We need a standing tube that keeps gear oil away from the cables in the hollow main axis of a robot. All heights are from the reducer's lower output face, upward.

The tube is held in that output, in a bore of 108 mm from -6 to 25, as the output's pilot stands 6 mm below the face. From 25 to 27 the output's hole is 106 mm. From 27 to 217 a sleeve with a 109 mm bore spins round it at up to 980 rpm. From 218 to 230 a bought shaft seal, 105 x 130 x 12, runs on it; the seal turns with the robot's column, ±185° at 105°/s. The column's deck ends at 233, and the cables must not touch its edge. Oil stands up to 195.

The cable bundle needs 90 mm clear. The tube goes into the output from below, and the seal comes over its top afterwards. 100 a year.

The seal fixes the outside at 105 mm, and the cables want as much inside as possible. A 95 mm bore leaves a 5 mm wall, enough to turn and press without collapsing, and 2 mm of air to the spinning sleeve.

The lowest 25 mm is thicker, 108.05 mm, for a press fit of 0.05 mm in the output. Only this band is tight, so the tube slides freely until its last 29 mm. Its lower rim has a 0.5 mm chamfer, but the band goes in with its upper edge first. If that edge were sharp, it would catch on the bore or score it, and oil could then leak past to the cables. So this upper edge has a lead-in of 0.5 mm on the radius over 2 mm.

The length is 251 mm. That is 56 mm above the oil and 18 mm above the deck, so the cables leave over the tube's rim. Sharp edges on the bore would chafe the cables as they twist, so at both ends they are rounded to 1.5 mm.

The top is tapered for the seal's lip. A lip for a 105 mm shaft wants a lead-in from 99.5 mm, or it may catch on the rim; a taper of 1 mm on the radius would only come down to 103 mm. So the taper is 2.75 mm on the radius over 6 mm, which leaves 2.25 mm of wall at the rim for the rounding.

It is turned from S355, with the seal track ground. The lip rubs at only 1.83 x 0.0525 = 0.1 m/s, so I leave the steel unhardened.

The part in FreeCAD (millimetres):

```python
"""Cable tube 1."""

import FreeCAD as App
import Part
from FreeCAD import Vector

TIGHT = 0.05  # on a ground diameter that is pressed or shrunk in
FACE = 101
TUBE, TUBE_BORE, TUBE_TOP = 105, 95, 150
TUBE_SEAT = 3  # the cable tube's pressed end is this much thicker
PRESS_LEAD = (0.5, 2)  # on the radius and along the tube, where the pressed end enters its bore
SEAL_LEAD = (2.75, 6)  # the same at the top: the seal's lip for a 105 shaft wants to start from 99.5
BORE_ROUND = 1.5  # at both ends, where the cables twist
UP = Vector(0, 0, 1)


def lathe_body(profile):
    """The solid that an (r, z) outline sweeps about z."""
    points = [Vector(r, 0, z) for r, z in profile]
    face = Part.Face(Part.makePolygon(points + points[:1]))
    return face.revolve(Vector(0, 0, 0), UP, 360)


def tube_profile():
    """The cable tube from its pressed end, which stands in the reducer's output."""
    seat = FACE // 4
    inner, outer, pressed, top = TUBE_BORE / 2, TUBE / 2, (TUBE + TUBE_SEAT + TIGHT) / 2, FACE + TUBE_TOP
    return [(inner, 0), (pressed - 0.5, 0), (pressed, 0.5), (pressed, seat - PRESS_LEAD[1]), (pressed - PRESS_LEAD[0], seat), (outer, seat),
            (outer, top - SEAL_LEAD[1]), (outer - SEAL_LEAD[0], top), (inner, top)]


part = lathe_body(tube_profile())
bore_edges = [e for e in part.Edges if isinstance(e.Curve, Part.Circle) and abs(e.Curve.Radius - TUBE_BORE / 2) < 0.01]

result = part.makeFillet(BORE_ROUND, bore_edges)
Part.show(result)
```
